This is the outer wall of an insulated coffee pot. Heights are from the table, radii from the pot's axis.

- An inner cup of 48.1 mm outside radius hangs inside, its underside at 11.4 mm. Keep at least 3 mm of air round it.
- The cup's flange lies on the top edge at 194.9 mm and ends at radius 52.5 mm.
- A spout joins on one side. Its outer face is half a cone with a horizontal axis at 194.9 mm, narrowing outwards at 27° to the axis. At the joint, 58 mm from the pot's axis, its radius is 15.7 mm.
- Opposite, two handle brackets with backs of 52.5 mm radius sit at 67.25 and 164.75 mm. Each may bring 50 N up and 27 N in or out.
- The air inside is sealed and warms to nearly 100 °C; the pot must still stand steady.
- 50,000 a year.

The brackets set the outside radius at 52.5 mm. With 304 stainless sheet of 0.61 mm, that leaves 3.8 mm of air round the inner cup.

The cup is drawn in several steps with annealing, since a blank of at least 300 mm has to become 105 mm across. A 10 mm foot radius lets the metal flow and gives no sharp edge to dent.

Warm sealed air pushes the base down. Its middle is therefore raised 1.5 mm, and the pot stands on a flat ring from about 40 to 42.5 mm radius.

For the spout, the wall is formed outwards into a short half-cone collar that ends 58 mm from the axis. An 8 mm blend joins the two. This moves the weld off the cylinder to a plain edge that can be dressed flush. The top is trimmed level for the flange.

The model, in FreeCAD:

```python
"""Shell."""

import FreeCAD as App
import Part
from FreeCAD import Vector
from math import cos, radians, tan

BODY_R, RIM, FOOT_R = 52.5, 195.5, 10
SHEET = 0.61
RECESS_R, RECESS_H, STAND_R, RECESS_BLEND = 35, 1.5, 39, 4  # the base stands on a ring when the warm air gap swells it
SHELL_TOP = RIM - SHEET
SPOUT_ANGLE = 27
SPOUT_ROOT_R = 18.5
BLEND_R = 8
SEAM_X = -58
CONE_TIP_X, CONE_ROOT_X = -80, -35  # the cone before trimming


def turned(*corners):
    """A solid of revolution about z through corners (r, z) or (r, z, corner radius)."""
    first = Vector(corners[0][0], 0, corners[0][1])
    here = first
    edges = []
    for (r, z, *radius), after in zip(corners[1:], corners[2:] + corners[:1]):
        corner = Vector(r, 0, z)
        if radius:
            a = (corner - here).normalize()
            b = (Vector(after[0], 0, after[1]) - corner).normalize()
            half = a.getAngle(b) / 2
            start = corner - a * (radius[0] * tan(half))
            middle = corner + (b - a).normalize() * (radius[0] * (1 / cos(half) - 1))
            end = corner + b * (radius[0] * tan(half))
            edges.append(Part.LineSegment(here, start).toShape())
            edges.append(Part.Arc(start, middle, end).toShape())
            here = end
        else:
            edges.append(Part.LineSegment(here, corner).toShape())
            here = corner
    edges.append(Part.LineSegment(here, first).toShape())
    return Part.Face(Part.Wire(edges)).revolve(Vector(0, 0, 0), Vector(0, 0, 1), 360)


def parallel(line, gap):
    """The corners of a line that runs outward, moved by gap to its upper side, with radii about the same centres."""
    ways = [(Vector(*b[:2]) - Vector(*a[:2])).normalize() for a, b in zip(line, line[1:])]
    moved = []
    for (r, z, *radius), a, b in zip(line, ways[:1] + ways, ways + ways[-1:]):
        shift = Vector(-a.y - b.y, a.x + b.x) * (gap / (1 + a.dot(b)))
        moved.append((r + shift.x, z + shift.y, *(k - gap if a.cross(b).z > 0 else k + gap for k in radius)))
    return moved


def cone_radius(x, inset):
    """The radius of the spout's cone at x, inset below its outer face."""
    return SPOUT_ROOT_R + (x + BODY_R) * tan(radians(SPOUT_ANGLE)) - inset / cos(radians(SPOUT_ANGLE))


def shell_form(inset):
    """The drawn cup with the spout's cone blended in, inset below the outer face."""
    line = (0, RECESS_H), (RECESS_R, RECESS_H, RECESS_BLEND), (STAND_R, 0, RECESS_BLEND), (BODY_R, 0, FOOT_R), (BODY_R, RIM + 40)
    cup = turned(*parallel(line, inset), (0, RIM + 40))
    cone = Part.makeCone(
        cone_radius(CONE_TIP_X, inset),
        cone_radius(CONE_ROOT_X, inset),
        CONE_ROOT_X - CONE_TIP_X,
        Vector(CONE_TIP_X, 0, SHELL_TOP),
        Vector(1, 0, 0),
    )
    form = cup.fuse(cone)
    seam = [e for e in form.Edges if isinstance(e.Curve, Part.BSplineCurve)]
    return form.makeFillet(BLEND_R + inset, seam)


# the room below the rim and inside the seam
trim = Part.makeBox(200, 200, SHELL_TOP + 10, Vector(SEAM_X, -100, -10))

shell = shell_form(0).cut(shell_form(SHEET)).common(trim)

result = shell
Part.show(result)
```
